This is the upright of a youth bicycle's rigid fork. Heights are along the steering axis from the lower end of the 112 mm head tube. A bearing race of 30 mm bore is pressed on, resting 10.5 mm below the datum; the upper bearing's ring, spacers and stem fit a 28.6 mm shaft, with the stem clamped from 140 to 180 mm. A star nut for a 24.6 mm bore sits at 165 mm, and a cap on top of the stem must be able to pull the stack down. Two 32 mm aluminium crown tubes come in from the sides, their axes meeting 26 mm below the datum. The tyre, 46 mm wide and 683 mm across, turns about an axle 393 mm below the datum and 43 mm in front of the steering axis; on that axis it reaches up to 54 mm below the datum, and it needs 5 mm of room. Hard braking bends the part by 260 Nm at the lower bearing, falling to nothing at the upper. 10,000 a year.

The bending falls steadily from the lower bearing to the upper one, so the wall follows it. The part is turned from thick 6061 tube. At the crown the bore is 18 mm: 260 Nm over 1,926 mm³ is 135 MPa, against a yield of about 240 MPa in the T6 state. Welding softens the metal near the crown to about 115 MPa, which is too little, so the welded fork must be solution treated and aged to T6 again. From 52 mm above the datum it is drilled out to 24 mm, where the remaining 140 Nm gives about 120 MPa. A 24 mm bore all the way down would reach about 225 MPa at the lower bearing.

The foot is 38 mm across, which gives the crown tubes a wall to weld to and the race a shoulder. Cut square, it would reach 3 mm into the tyre on its axis and more at its front edge, so it is arched with a 50 mm cutter and clears the tyre by about 6 mm.

The race's seat, 30.05 mm for a press fit, is finished after welding and heat treatment. The shaft ends 3 mm below the stem's top, so the cap presses on the stem alone.

The model, in OpenSCAD:

```openscad
/* Steerer. Z runs up the steering axis from the point square across from the front axle, and X points forward.
The head tube's lower end, the brief's datum, is at Z = 393. */

$fn = 96;

HEAD_ANGLE = 72;
FORK_OFFSET = 43;
HEAD_FROM = 393;
HEAD_LONG = 112;
BLADE_LEAN = 24.8;
ARCH_Z = 325;
ARCH_D = 50;
STEERER_D = 28.6;  // 1 1/8 inch steerer
CROWN_D = 38;
CROWN_FROM = 336;
STEERER_BORE = 18;  // thick at the crown, drilled out above
BUTT = [24, 445];
STAR_SEAT = [24.6, 30];
RACE_Z = 9;
COVER_HIGH = 4;
RACE_BORE = 30;  // 1 1/8 inch crown race
RACE_BASE = 1.5;
RACE_TIGHT = 0.05;
RACE_SEAT = 5;
SPACER_HIGH = 5;
SPACERS = 3;
STEM_HIGH = 40;

STACK_FROM = HEAD_FROM + HEAD_LONG + RACE_Z + COVER_HIGH;
STEM_TOP = STACK_FROM + SPACERS * SPACER_HIGH + STEM_HIGH;
RACE_FROM = HEAD_FROM - RACE_Z - RACE_BASE;

module steerer_blank() {
    r = STEERER_D / 2 - 0.02;
    bore = STEERER_BORE / 2;
    top = STEM_TOP - 3;
    seat = STAR_SEAT[0];
    deep = STAR_SEAT[1];
    butt = BUTT[0];
    end = BUTT[1];
    race = (RACE_BORE + RACE_TIGHT) / 2;

    rotate_extrude()
        polygon([
            [bore, CROWN_FROM], [CROWN_D / 2, CROWN_FROM], [CROWN_D / 2, RACE_FROM], [race, RACE_FROM],
            [race, RACE_FROM + RACE_SEAT], [r, RACE_FROM + RACE_SEAT + 1.5],
            [r, top - 0.5], [r - 0.5, top], [seat / 2, top], [seat / 2, top - deep], [butt / 2, top - deep - 1],
            [butt / 2, end], [bore, end - (butt / 2 - bore) * tan(20)],
        ]);
}

// The arch crosses the steerer's foot, square to the fork blades
lean = BLADE_LEAN - (90 - HEAD_ANGLE);
ARCH = [FORK_OFFSET - ARCH_Z * sin(lean), 0, ARCH_Z * cos(lean)];
saw_d = round(2 * ARCH_D) / 2;  // hole saws come in half millimetres

module cope() {
    translate(ARCH)
        rotate([0, 90 - lean, 0])
            cylinder(d = saw_d, h = 2 * 700, center = true);
}

difference() {
    steerer_blank();
    cope();
}
```
